- Turned by hand, this spindle sets a pump's vacuum. It carries the seat of a sprung disc and lets room air reach it.
- Heights run outward from the valve body's mounting face.
- Body: M35 x 1.5 internal thread from 11 to 33 mm, core 33.5 mm.
- Disc: 24.5 mm across, pressed outward on the seat. Its 5.92 mm stem points outward, 38 mm long, and needs guiding. It lifts 3 mm inward.
- Spring load: 38 N with the seat at 11.5 mm, 11 N at 26 mm. The disc must open at about 0.92 and 0.26 bar below the room.
- Sleeve, fitted over the spindle: underside at 50.5 mm, top at 53 mm, centre hole 19 mm. The flat round that hole, out to 29 mm, stops the spindle at 26.
- Cap, pressed on last: glass-filled nylon, with a socket 15 mm deep that narrows from 12.14 mm at its rim to 11.86 mm. Its rim meets the sleeve's top at 11.5.
- The setting must hold by itself.
- Dry, dusty air; 3,000 a year.

The opening pressures fix the seat: 38 N / 0.092 N/mm² = 413 mm², a circle of 23 mm. The seat is therefore a ring from 22 to 24 mm.

Every main feature is round about one axis, so I turn it from brass C360, which takes a fine thread and does not rust. Only the air holes are drilled across.

- The thread climbs 1.5 mm in a turn of about 107 mm, or 0.8°. Friction holds that, so no lock is needed. Of its 9 mm, 6 stay engaged at the slackest setting.
- Six 9.5 mm holes admit air: 425 mm² against 353 mm² between the seat's bore and the stem.
- The neck is 29 mm across. At the tightest setting its holes lie inside the body, and the ring round it still passes 221 mm², more than the 207 mm² under a disc lifted 3 mm.
- The neck ends 24.5 mm above the seat and meets the sleeve at the slack end.
- A 12 mm shank carries the cap; its 6 mm bore guides the stem. On a plain shank the socket pinches only the last 6 mm, by 0.1 mm at most. Nylon creeps, so such a cap can slip when turned, and work off when its rim is screwed down on the sleeve. The shank therefore has a straight knurl, 12.3 mm over its crests, along its outer 13 mm. Its teeth bite 0.1 to 0.2 mm into the nylon, and their 11.7 mm roots leave it room.
- Straight teeth turn the spindle but don't stop a pull, so the cap is pressed on over a thin coat of epoxy. A hard twist of 2 N·m against the sleeve pulls with about 630 N, at a thread friction of 0.15; 470 mm² of epoxy at a cautious 3 N/mm² holds 1,400 N. The coat goes on the knurl, not in the socket, to keep it out of the stem's bore, and the spindle is screwed out to 26 first, to keep it off the sleeve. The socket is 1.5 mm deeper than the shank should go, so a forked spacer on the sleeve stops the rim: 26 - 11.5 = 14.5 mm thick.

The part in OpenSCAD (millimetres):

```openscad
// Valve spindle. Carries the narrow seat; room air comes in through the holes in its neck.

$fn = 96;
eps = 0.01;

SPINDLE_D = 35;
SPINDLE_THREAD = 10;
NECK_D = 29;
NECK_L = 12;
COLLAR_H = 2.5;
SEAT_Z = 12;
SEAT_BORE = 22;
SEAT_D = 24;
SHANK_D = 12;
SHANK_L = 30.5;
KNURL_D = 12.3;  // over the crests; the cap is pressed on it with epoxy
KNURL_L = 13;
KNURL_DEPTH = 0.3;
KNURL_TEETH = 64;
STEM_D = 6;

AIR_HOLES = 6;
AIR_HOLE = 9.5;
AIR_HOLE_DEPTH = 6;
NECK_Z = SEAT_Z + SPINDLE_THREAD;
COLLAR_Z = NECK_Z + NECK_L + COLLAR_H;
KNURL_Z = COLLAR_Z + SHANK_L - KNURL_L;

r = SPINDLE_D / 2;

// A half section (radius, z), revolved about Z.
module turned(profile) {
    rotate_extrude() polygon(profile);
}

// Radial holes, drilled inwards from the skin of the neck.
module air_holes() {
    for (k = [0 : AIR_HOLES - 1])
        rotate([0, 0, 360 * k / AIR_HOLES])
            translate([NECK_D / 2 - AIR_HOLE_DEPTH, 0, NECK_Z + NECK_L / 2])
                rotate([0, 90, 0])
                    cylinder(d = AIR_HOLE, h = AIR_HOLE_DEPTH + eps);
}

// The gaps between the teeth of the straight knurl.
module knurl_gaps() {
    translate([0, 0, KNURL_Z - eps])
        linear_extrude(height = KNURL_L + 2 * eps)
            difference() {
                circle(d = KNURL_D + 1);
                polygon([for (k = [0 : 2 * KNURL_TEETH - 1])
                    (KNURL_D / 2 - (k % 2) * KNURL_DEPTH) * [cos(180 * k / KNURL_TEETH), sin(180 * k / KNURL_TEETH)]]);
            }
}

module spindle() {
    difference() {
        turned([
            [SEAT_BORE / 2, SEAT_Z],
            [SEAT_D / 2, SEAT_Z],
            [SEAT_D / 2 + 1, SEAT_Z + 1],
            [r - 1, SEAT_Z + 1],
            [r, SEAT_Z + 2],
            [r, NECK_Z],
            [NECK_D / 2, NECK_Z],
            [NECK_D / 2, COLLAR_Z],
            [SHANK_D / 2, COLLAR_Z],
            [SHANK_D / 2, KNURL_Z],
            [KNURL_D / 2 + eps, KNURL_Z],
            [KNURL_D / 2 + eps, COLLAR_Z + SHANK_L - 0.5],
            [SHANK_D / 2 - 0.5, COLLAR_Z + SHANK_L],
            [STEM_D / 2, COLLAR_Z + SHANK_L],
            [STEM_D / 2, NECK_Z + NECK_L],
            [SEAT_BORE / 2, NECK_Z + NECK_L]
        ]);
        air_holes();
        knurl_gaps();
    }
}

spindle();
```
